The rear teeth of a reptile figure's open mouth, seen from a few metres away.

- Each tooth stands in a Ø4 hole through soft rubber lining, 4 mm thick in the upper jaw and 5 mm in the lower. The hole runs on into foam and ends 9 mm below the lining's face.
- The holes are at least 14 mm apart along the jaw.
- The next teeth forward are 23 mm long and 7 mm wide at the gum. These must look clearly smaller.
- They should lean outward from the jaw, and the same part must suit both sides and both jaws.
- Outdoors, in sun and spray. No working load, but staff may brush against them, so no needle points.
- 14 per figure, 336 a year.

At 336 a year a printed tooth needs no mould, and ivory resin needs no paint for its colour. Sun yellows bare printed resin and makes it brittle, though, so the cone gets a UV-blocking clear varnish before the tooth is glued in; the peg stays bare for the glue. It prints standing on its peg, so the visible cone carries no support marks.

The tooth is 14 mm long and 6 mm wide at the gum, which leaves 8 mm between two of them at the closest pitch. Its axis leans out by 3.4 mm and then turns upright near the tip, so it looks grown and not like a plain spike. The tip keeps a radius of 0.7 mm.

The peg is Ø3.9 x 8.5 mm in a hole of Ø4 x 9, which leaves room for glue round it and beneath it. A 0.4 mm chamfer starts it in the rubber. A round peg lets the fitter turn each tooth to its own lean, so one shape serves every place.

The part in CadQuery (millimetres):

```python
"""Small tooth."""

import cadquery as cq

TEETH = {"Fang": (52, 5), "Long tooth": (36, 4), "Tooth": (23, 3.5), "Small tooth": (14, 3)}  # length, radius at the gum
TOOTH_PEG = (4, 9)
kind = "Small tooth"

length, r = TEETH[kind]
sections = []
for share, size, lean in ((0, r, 0), (0.25, 0.95 * r, 0.12), (0.5, 0.8 * r, 0.2), (0.75, 0.55 * r, 0.24), (1, 0.7, 0.24)):
    section = cq.Workplane("XY", origin=(lean * length, 0, share * length)).polygon(16, 2 * size)  # round within 0.1
    sections.append(section.val())
tooth = cq.Workplane(obj=cq.Solid.makeLoft(sections, True))

peg = (
    cq.Workplane("XY")
    .circle(TOOTH_PEG[0] / 2 - 0.05)
    .extrude(-(TOOTH_PEG[1] - 0.5))
    .faces("<Z")
    .edges()
    .chamfer(0.4)
)

result = tooth.union(peg)
```
